A satellite receiver with a compass stands on the flat roof of our survey drone and needs a cover that its signals can pass through. The receiver is a disc, 34 mm in diameter and 7 mm high.

Around its centre the roof has three 2.5 mm holes on a 44 mm circle, one of them straight ahead and the others at 120°. The roof is 3 mm thick there, and the holes can be reached from inside the hull before it is closed. The flat part of the roof ends 30 mm ahead of the centre.

The cover meets sun, dust, propeller wash and handling, but carries no other load. Sixty a year.

The cover has to let radio signals through and mustn't disturb a compass, which rules out metal. PA12 printed from powder does both and needs no mould for 60 a year.

It is a round cap, 54 mm across, so it ends 3 mm short of the roof's front edge. It is 10 mm high with a 1.4 mm wall, which leaves 1.6 mm over the receiver. The top edge is rounded with 6 mm, so that hands and bags don't catch on it.

Three 5.5 mm bosses stand on the 44 mm circle, 2.2 mm clear of the receiver. Each has a 1.7 mm hole, 7.5 mm deep. A 2.2 x 9.5 tapping screw comes up through the 3 mm roof and bites 6.5 mm into it, so no screw shows outside. The screws are A4 stainless steel, which is practically non-magnetic. Their axes are only 5 mm from the receiver's edge, where blackened steel would disturb the compass.

The part in CadQuery (millimetres):

```python
"""Roof cap."""

import cadquery as cq

WALL = 1.4
ROOF_CAP_D = 54
ROOF_CAP_H = 10
ROOF_CAP_EDGE = 6
ROOF_CAP_CIRCLE = 44


def post(d, z0, z1):
    """A round post or hole along z, at each of the screw places."""
    return (
        cq.Workplane("XY", origin=(0, 0, z0))
        .polarArray(ROOF_CAP_CIRCLE / 2, -90, 360, 3)
        .circle(d / 2)
        .extrude(z1 - z0)
    )


cap = (
    cq.Workplane("XY")
    .circle(ROOF_CAP_D / 2)
    .extrude(ROOF_CAP_H)
    .faces(">Z")
    .edges()
    .fillet(ROOF_CAP_EDGE)
)
room = (
    cq.Workplane("XY")
    .circle(ROOF_CAP_D / 2 - WALL)
    .extrude(ROOF_CAP_H - WALL)
    .faces(">Z")
    .edges()
    .fillet(ROOF_CAP_EDGE - WALL)
)

# bosses for 2.2 x 9.5 tapping screws, in A4 stainless steel for the compass's sake
result = (
    cap.cut(room)
    .union(post(5.5, 0, ROOF_CAP_H - 1.4))
    .cut(post(1.7, 0, 7.5))
)
```
